Where two skin panels of a rolling inflated ball meet, the joint faces the gravel and needs protection. The joint runs along a meridian on a sphere of 915 mm radius. At both ends it disappears under a fabric ring whose outer edge lies 336 mm from the ball's axle. Bands on the inside carry the skin's tension, so this part only takes wear, and it must follow the skin as the ball flattens on the ground. A ball has twenty such joints, and we build one ball a year. Worn ones should be replaceable without unpicking the seam.

Because the tension goes elsewhere, a thin strip stuck over the joint is enough. It is cut by laser from coated fabric, 1 mm thick, so it bends with the skin and adds only 2 mm to the ball's diameter.

At 22 mm wide it covers 11 mm on each side of the joint. It spans 68.4 degrees either way from the ball's middle, about 2.18 m in all, and stops 337 mm from the axle. That leaves 1 mm to the fabric ring, so the strip never climbs over the ring's edge, where it would start to peel. Bonding, with no stitches, lets a worn strip be pulled off and renewed.

The part in CadQuery (millimetres):

```python
"""Seam tape."""

import math
import cadquery as cq

BALL_R = 915  # drawn round, without the patch that its weight flattens
TAPE_W, TAPE_T = 22, 1  # a wear strip, bonded over each seam
CUFF_R = 336
TAPE_ANGLE = math.acos((CUFF_R + 1) / BALL_R)


def seam_strip(r, width, angle):
    outer = r + TAPE_T
    s, c = math.sin(angle), math.cos(angle)
    return (
        cq.Workplane("XZ")
        .moveTo(-r * s, r * c)
        .threePointArc((0, r), (r * s, r * c))
        .lineTo(outer * s, outer * c)
        .threePointArc((0, outer), (-outer * s, outer * c))
        .close()
        .extrude(width / 2, both=True)
    )


result = seam_strip(BALL_R, TAPE_W, TAPE_ANGLE)
```
